In a slab lifter, two air cylinders hang from a crossbar, each by a pin between two of these lugs. Take the pin's axis as datum.

- The crossbar is steel tube, 60 mm high and 40 mm deep, with a 4 mm wall and corners rounded to 6 mm. Its front face is 50 mm behind the pin and its underside 44 mm above it.
- The pin is 13.9 mm in diameter.
- The cylinder's fork between the lugs is 43 mm wide. Its 98 mm square cap begins 24 mm below the pin and swings with the cylinder through about 12°.
- Each cylinder pushes up with at most 5.1 kN, shared by its two lugs. When it lowers the pads, with 4 bar on its rod side, it can pull down with 2.4 kN.
- Wet surroundings; 1200 lugs a year.

The cylinder pushes upward, so I let the lug hook under the tube's front edge. One leg runs 42 mm up the front face and a heel reaches 20 mm under the tube. The push bears on the underside close behind that edge and presses the leg's top against the face. It also tips the lug nose up, which draws the leg's foot and the heel's tip off the tube, and the pull draws at the leg's top, so the welds must hold the lug both ways. Leg and heel get fillets of 3 mm throat on both sides. The leg's two alone, 36 mm long above the tube's round corner, take 2.5 kN x 50 mm with 96 MPa, where about 240 MPa is allowed.

It is a flat profile, laser cut from 8 mm S355, with the 14 mm pin hole reamed. Round the pin the outline has an 18 mm radius. That leaves 11 mm of steel beside the hole and 6 mm to the cylinder's cap, wherever it swings. The section through the hole is 22 x 8 mm, and 2.5 kN on it is only 14 MPa. At the tube's face the lug is 67 mm deep, and 2.5 kN x 50 mm bends it with 21 MPa. Straight flanks run from the round to the two ends. One shape serves all four places.

The model, in CadQuery:

```python
"""Cylinder lug. Round the pin; it hooks under the front edge of the crossbar.

The pin's axis is Z; x points back to the crossbar and y points up.
HEAD_Z (the crossbar's middle), TOP_PIN_Y and TOP_PIN_Z (the pin) count from the lifter's tilt axis.
"""

import math
import cadquery as cq

POST_W = 60
POST_D = 40
HEAD_Z = 637
LUG_T = 8
LUG_R = 18
LUG_RISE = 42
LUG_LAND = 8
TOP_PIN_Y = -70
TOP_PIN_Z = 563
PIN_HOLE = 14


def touch(centre, r, corner, hand):
    """Where a line from the corner touches a circle."""
    x, y = corner[0] - centre[0], corner[1] - centre[1]
    turn = math.atan2(y, x) + hand * math.acos(r / math.hypot(x, y))
    return centre[0] + r * math.cos(turn), centre[1] + r * math.sin(turn)


face, under = -POST_D / 2 - TOP_PIN_Y, HEAD_Z - POST_W / 2 - TOP_PIN_Z
top, heel = (face - LUG_LAND, under + LUG_RISE), (face + POST_D / 2, under - LUG_LAND)
above, below = touch((0, 0), LUG_R, top, 1), touch((0, 0), LUG_R, heel, -1)
back = math.atan2(above[1] + below[1], above[0] + below[0])
nose = (LUG_R * math.cos(back), LUG_R * math.sin(back))

result = (
    cq.Workplane("XY")
    .circle(PIN_HOLE / 2)
    .moveTo(*below)
    .lineTo(*heel)
    .lineTo(heel[0], under)
    .lineTo(face, under)
    .lineTo(face, top[1])
    .lineTo(*top)
    .lineTo(*above)
    .threePointArc(nose, below)
    .close()
    .extrude(LUG_T)
)
```
